- First link of a folding robot arm in vacuum (1e-4 Pa, up to 80 °C). Shoulder to elbow: 850 mm.
- Datum: shoulder axis, underside; mm.
- Both joints use a bearing of 295 outside, 35 wide, its outer ring held by twelve M10 on a 270 circle. Seats: z = 20 at the shoulder, z = 107 at the elbow, both facing up.
- Inside, steel bands run from a 400 drum at the shoulder to a 200 drum at the elbow, between z = 25 and 85. They are fitted and inspected in place.
- A drive bar, 90 x 454 x 20, lies across the shoulder with its underside at z = 103. It brings 820 N m and is held by M8 at ±25 x ±217.
- Tilting moment at the shoulder: 1.4 kN m.
- A fork passes above z = 140, but never over the elbow, where the bearing stands up to z = 142.
- A 10 mm cover closes the underside from x = 664 round the elbow, and carries the post that holds the forearm's bands. Nine M6 hold it and two 6 mm dowels place it.
- Two zero blocks, 36 x 20, lie on top at x = 850, y = ±163, each on two M4. They take the gauge pin that sets the elbow. The end wall has a 20 mm gauge hole at z = 60.
- Two per robot, 24 a year.

I pocket the arm from one 6061 plate. The blank weighs over 200 kg and most of it becomes chips, but a welded box would distort and trap gas, and 24 a year hardly pay for a casting that must also be free of pores.

The depth is 130 mm, 10 under the fork. The ends follow what they hold: 240 mm radius round the large drum, 175 mm round the elbow bearing, which leaves 27.5 mm of wall there.

The drum and the drive bar go in from above, so the shoulder opens upward over a 24 mm floor. The rest opens downward for the bands and keeps a 9 mm roof as far as the elbow. The side walls are 16 mm; alone they would carry the full moment at under 20 MPa. Both openings are recessed for flush lids, the lower one as far as the elbow.

The bar's ends lie in notches of the rim, so the torque enters at a wide radius. Three 5.5 mm holes in the roof let the air out during pump-down.

The part in CadQuery (millimetres):

```python
"""Upper arm."""

import math
import cadquery as cq

UP, DOWN = 1, -1


def polar(radius, angle, x=0, y=0):
    return x + radius * math.cos(math.radians(angle)), y + radius * math.sin(math.radians(angle))


def ring(circle, count, start=0, x=0, y=0):
    """Points evenly spaced on a bolt circle of that diameter."""
    return [polar(circle / 2, start + 360 * k / count, x, y) for k in range(count)]


def grid(xs, ys):
    return [(x, y) for x in xs for y in ys]


def plus_minus(size, middle=0):
    return middle - size, middle + size


def mirrored(points):
    """The points, and their images across the x axis."""
    return [(x, way * y) for x, y in points for way in (1, -1)]


M = {4: (0.7, 3.3), 6: (1, 5), 8: (1.25, 6.8)}  # pitch and core of each thread
C = 0.8  # lead-in chamfer on spigots and bores
LINK = 850  # shoulder to elbow, and elbow to wrist
BEARING_D, BEARING_OUTER, BEARING_M = 295, 270, 10
OUTER_SCREWS = ring(BEARING_OUTER, 12, 15)
OUTER_RELIEF_D = 240
EDGE = 1.5
BAR_W = 90
BAR_L = 454
BAR_Z = 103
BAR_PLAY = 0.1
BAR_END_SCREWS = grid(plus_minus(25), plus_minus(217))
UPPER_INNER, UPPER_OUTER = 240, 175  # radii at the two joints
UPPER_DEPTH, UPPER_WALL, UPPER_SKIN = 130, 16, 9
LID_T, LID_LIP, LID_GAP, LID_CORNER = 4, 4, 0.5, 10
VENT_D, ARM_VENTS = 5.5, [(370 + 130 * k, 0) for k in range(3)]


def beside(x, inset):
    """The point at x that lies that far inside the link's left side."""
    slope = (UPPER_INNER - UPPER_OUTER) / LINK
    return x, (UPPER_INNER - inset - x * slope) / math.sqrt(1 - slope ** 2)


SHOULDER_FLOOR, SHOULDER_BEARING_Z, SHOULDER_ROOM_R, ROOM_CORNER = 24, 20, 208, 36
SHOULDER_LID_CORNER, SHOULDER_LID_SIDE, SHOULDER_LID_END = 50, 205, (255, 64)
SHOULDER_LID_SCREWS = [polar(223, a) for a in (130, 180, 230)] + mirrored([beside(130, 13), (298, 45)])
ARM_ROOM_X, ARM_DEEP_END, ELBOW_ROOF_Z, ELBOW_BEARING_Z = 200, 680, 87, 107
ARM_LID_X = 187
ELBOW_COVER_X = 664
ARM_LID_SCREWS = mirrored([beside(205 + 55 * k, 10.5) for k in range(9)] + [(ARM_LID_X + 6.5, 110)])
ELBOW_COVER_SCREWS = [polar(UPPER_OUTER - 8.5, a, LINK) for a in (-90, -45, 0, 45, 90)] + mirrored([beside(x, 8.5) for x in (680, 765)])
ELBOW_COVER_DOWELS = mirrored([beside(808, 8.5)])
GAUGE_HOLE_D, GAUGE_HOLE_Z = 20, 60
ZERO_BLOCK_Y = 163
ZERO_SCREWS = grid(plus_minus(12), [0])


def shifted(points, *origins):
    return [(x + dx, y + dy) for dx, dy in origins for x, y in points]


def holes(points, level, d, depth, way=UP):
    """Cylinders that sink into the face at that level which looks toward way."""
    return cq.Workplane(origin=(0, 0, level)).pushPoints(points).circle(d / 2).extrude(-way * depth)


def bored(x, level, d, depth):
    """A seat that locates something, with its lead-in."""
    lead_in = cq.Solid.makeCone(d / 2, d / 2 + C, C, pnt=cq.Vector(x, 0, level - C))
    return holes([(x, 0)], level, d, depth).union(cq.Workplane(obj=lead_in))


def tapped(points, level, m, way=UP):
    """Blind threads, two diameters deep, with the tap drill running on below them."""
    pitch, core = M[m]
    return holes(points, level, m, 2 * m, way).union(holes(points, level, core, 2 * m + 2.5 * pitch, way))


def slab(outline, low, high):
    return outline.extrude(high - low).translate((0, 0, low))


def hull(*circles):
    """The outline of tangents and arcs round circles (x, y, radius), counter-clockwise."""
    pairs = list(zip(circles, circles[1:] + circles[:1]))
    # the normal where the outline leaves each circle for the next
    normals = [math.degrees(math.atan2(b[1] - a[1], b[0] - a[0]) - math.acos((a[2] - b[2]) / math.dist(a[:2], b[:2]))) for a, b in pairs]
    outline = cq.Workplane()
    for k, (x, y, radius) in enumerate(circles):
        start = normals[k - 1]
        turn = (normals[k] - start) % 360
        first = polar(radius, start, x, y)
        outline = outline.lineTo(*first) if k else outline.moveTo(*first)
        outline = outline.threePointArc(polar(radius, start + turn / 2, x, y), polar(radius, start + turn, x, y))
    return outline.close()


def link_outline():
    return hull((0, 0, UPPER_INNER), (LINK, 0, UPPER_OUTER))


def link_room(start, end, inset, corner):
    """An outline that follows the link's sides from start to end, or round the outer joint if there is no end."""
    x, y = beside(start + corner, inset + corner)
    far = beside((end or 0) - corner, inset + corner)
    return hull((x, y, corner), (x, -y, corner), *([(far[0], -far[1], corner), (*far, corner)] if end else [(LINK, 0, UPPER_OUTER - inset)]))


def shoulder_outline(radius, corner):
    (x0, y0), (x1, y1) = beside(SHOULDER_LID_SIDE, LID_LIP + SHOULDER_LID_CORNER), SHOULDER_LID_END
    return hull((0, 0, radius), (x0, -y0, corner), (x1, -y1, corner), (x1, y1, corner), (x0, y0, corner))


def shoulder_room():
    return shoulder_outline(SHOULDER_ROOM_R, ROOM_CORNER)


def shoulder_lid_outline(grow=0):
    return shoulder_outline(UPPER_INNER - LID_LIP + grow, SHOULDER_LID_CORNER + grow)


def arm_room(end=None):
    return link_room(ARM_ROOM_X, end, UPPER_WALL, ROOM_CORNER)


def arm_lid_outline(grow=0):
    return link_room(ARM_LID_X - grow, ELBOW_COVER_X - 1 + grow, LID_LIP - grow, LID_CORNER + grow)


ZERO_BLOCKS = mirrored([(LINK, ZERO_BLOCK_Y)])

top = UPPER_DEPTH
bar_seat = (
    cq.Workplane(origin=(0, 0, BAR_Z))
    .rect(BAR_W + BAR_PLAY, BAR_L + 20 * BAR_PLAY)
    .extrude(top - BAR_Z)
    .edges("|Z")
    .fillet(9)
)
part = (
    slab(link_outline(), 0, top)
    .faces(">Z")
    .edges()
    .chamfer(EDGE)
    .cut(slab(shoulder_room(), SHOULDER_FLOOR, top))  # the shoulder opens upward, the rest downward
    .cut(slab(shoulder_lid_outline(LID_GAP), top - LID_T, top))
    .cut(bar_seat)
    .cut(slab(arm_room(), 0, ELBOW_ROOF_Z))
    .cut(slab(arm_room(ARM_DEEP_END), 0, top - UPPER_SKIN))
    .cut(slab(arm_lid_outline(LID_GAP), 0, LID_T))
)
for x, seat, mouth in ((0, SHOULDER_BEARING_Z, SHOULDER_FLOOR), (LINK, ELBOW_BEARING_Z, top)):
    part = (
        part.cut(bored(x, mouth, BEARING_D, mouth - seat))
        .cut(holes([(x, 0)], top, OUTER_RELIEF_D, top))
        .cut(holes(shifted(OUTER_SCREWS, (x, 0)), seat, BEARING_M, SHOULDER_BEARING_Z))
    )
gauge_hole = (
    cq.Workplane("YZ", origin=(LINK + UPPER_OUTER, 0, GAUGE_HOLE_Z))
    .circle(GAUGE_HOLE_D / 2)
    .extrude(-2 * UPPER_WALL)
)
part = (
    part.cut(tapped(BAR_END_SCREWS, BAR_Z, 8))
    .cut(tapped(SHOULDER_LID_SCREWS, top - LID_T, 4))
    .cut(tapped(ARM_LID_SCREWS, LID_T, 4, DOWN))
    .cut(tapped(shifted(ZERO_SCREWS, *ZERO_BLOCKS), top, 4))
    .cut(tapped(ELBOW_COVER_SCREWS, 0, 6, DOWN))
    .cut(holes(ELBOW_COVER_DOWELS, 0, 6, 10, DOWN))
    .cut(holes(ARM_VENTS, top, VENT_D, UPPER_SKIN))
    .cut(gauge_hole)
)

result = part
```
